Two people lift the machine by a handle on each side. The handle's bracket has to stand 40 mm outside the frame's side plate to get past a wide control box, and this part bridges that gap. 60 a year.

Datum: the middle of the joint on the side plate's outer face. The plate is 12 mm thick; its upper edge is 23 mm above, and a window begins 27 mm below. The bracket's stem is 70 mm wide and ends 20 mm below the datum. Both have M8 holes 17 mm to each side of the datum: threads in the plate, clearance in the bracket.

The handle lifts with 600 N, straight up, 87 mm out from the side plate. It must not rock or loosen. Wet hands, wet cement.

Lifting tips the joint with 600 x 87 = 52,200 N mm. The block presses on the plate at its upper edge while the two screws hold it, so its height is the lever. At 40 mm high the screws sit 20 mm from that edge and each takes 52,200 / 20 / 2 = 1.3 kN. At half the height it would be 2.6 kN.

Forty millimetres also fits the plate, with 3 mm left to the upper edge and 7 mm to the window, and ends level with the bracket's stem.

Square aluminium bar of 40 mm gives the height and the gap at once. A 60 mm length is sawn off, which leaves 8.5 mm outside each hole. Two 9 mm holes run right through, so one long M8 at each place clamps bracket, block and plate together. There are no threads in the block to wear.

The model, in CadQuery:

```python
"""Handle spacer."""

import cadquery as cq

CLEARANCE = {3: 3.4, 4: 4.5, 5: 5.5, 6: 6.6, 8: 9, 10: 11}
SPACER = 40
SPACER_L = 60
SPACER_HOLES = 34

result = (
    cq.Workplane("XY")
    .box(SPACER_L, SPACER, SPACER, centered=(True, True, False))
    .faces(">Z")
    .workplane(origin=(0, 0, SPACER))
    .rarray(SPACER_HOLES, 1, 2, 1)
    .hole(CLEARANCE[8])
)
```
